A mower's main cutting motor sits in a cup that moves up and down through a hole in the chassis floor. Your part keeps water out of the ring-shaped gap.

Heights are from the top of the fixed collar, which has a 105 mm bore and a 4 mm wall. A clamp ring stops 1.5 mm above that top, over a 0.3 mm bead. The cup is 68 mm across at its foot and about 70 where it passes the collar. Under it, a plate and a rebate leave a second 1.5 mm gap, also beaded, from 60 to 68 mm diameter. The roof of that gap is normally at −31.5 and travels from −16.5 to −51.5.

Only the cup's own weight pulls it down, so please hold back no more than 8 N at the bottom. Expect hose water, grass juice and frost. One per machine, 40,000 a year.

The part must stretch 20 mm and close 15 mm from its middle height with very little force. A plain sleeve can't do that, so it folds: nine slants, each 12 mm or a little more across, in moulded EPDM, which stays supple in frost and wet.

Flange and cuff have the full 1.5 mm, and the 0.3 mm beads squeeze them by 20%. The slants thin down to about 0.8 mm, because bending stiffness goes with the cube of thickness. At the lowest position each slant spans about 6 mm of height over more than 12 of length, so the rubber still folds and isn't pulled straight.

The folds run from 73 mm inside to about 103 outside, which keeps them off the cup and inside the 105 mm bore. The cuff turns inward under the cup, where the plate holds it. The pull at full stretch remains to be measured.

The part in build123d (millimetres):

```python
"""Bellows, at its normal height. z = 0 is the ground, and the collar's top lies at z = 95. Flange and cuff have the full wall. The slants are thinner, so that the cup's own weight draws them out."""

import math
from build123d import *

TUB_WALL = 4.0
CUP_R = 34
CUP_FLOOR = 62
BELLOWS_WALL = 1.5
BELLOWS_SLANTS = 9
FOLD = 12
FOLD_GAPS = (2.5, 4)
COLLAR_Z = 95
CUFF = 4
RING_Z = COLLAR_Z + BELLOWS_WALL
UP = Vector(0, 0, 1)


def outline(corners, grow=0.0, plane=Plane.XY):
    """A face from corners (x, y, radius), moved out all round by grow."""
    if sum(a[0] * b[1] - b[0] * a[1] for a, b in zip(corners, [*corners[1:], corners[0]])) < 0:
        corners = corners[::-1]
    points, runs = [Vector(c[0], c[1]) for c in corners], []
    for k, corner in enumerate(corners):
        come, go = (points[k] - points[k - 1]).normalized(), (points[(k + 1) % len(points)] - points[k]).normalized()
        turn = math.atan2(come.cross(go).Z, come.dot(go))
        out = (come + go).normalized().cross(UP)
        tip = points[k] + out * (grow / math.cos(turn / 2))
        r = corner[2] + math.copysign(1, turn) * grow if corner[2:] and corner[2] else 0
        leg = max(r, 0) * abs(math.tan(turn / 2))
        runs.append((tip - come * leg, tip - out * math.copysign(r / math.cos(turn / 2) - r, turn), tip + go * leg) if leg > 0.01 else (tip,))
    edges = []
    for run, following in zip(runs, [*runs[1:], runs[0]]):
        edges += [*([Edge.make_three_point_arc(*run)] if run[1:] else []), Edge.make_line(run[-1], following[0])]
    return plane.location * Face(Wire(edges))


def turned(profile):
    """A solid of revolution about z from corners (r, z, radius)."""
    return Solid.revolve(outline(profile, plane=Plane.XZ), 360, Axis.Z)


def collar_r(cup_r):
    """Inside radius of the collar round a motor cup."""
    return cup_r + FOLD + sum(FOLD_GAPS)


def bellows_line(cup_r):
    """The bellows' inner face: the flange on the tub's collar, the folds, and the cuff that turns in under the cup."""
    inner, cuff = cup_r + FOLD_GAPS[0], CUP_FLOOR + BELLOWS_WALL
    folds = [(inner + FOLD * (1 - k % 2), RING_Z - k * (RING_Z - cuff) / BELLOWS_SLANTS) for k in range(BELLOWS_SLANTS)]
    return [(collar_r(cup_r) + TUB_WALL - 1.2, RING_Z), *folds, (cup_r + 1, cuff), (cup_r - CUFF, cuff)]


cup_r = CUP_R

line = [Vector(*p) for p in bellows_line(cup_r)]
normals = [UP.cross(b - a).normalized() for a, b in zip(line, line[1:])]
shifts = [normals[0], *((a + b).normalized() * min(1 / (a + b).normalized().dot(a), 1.9) for a, b in zip(normals, normals[1:])), normals[-1]]
outside = [p + s * BELLOWS_WALL for p, s in zip(line, shifts)]
with BuildPart() as bellows:
    add(turned([(p.X, p.Y) for p in line + outside[::-1]]))

result = bellows.part
```
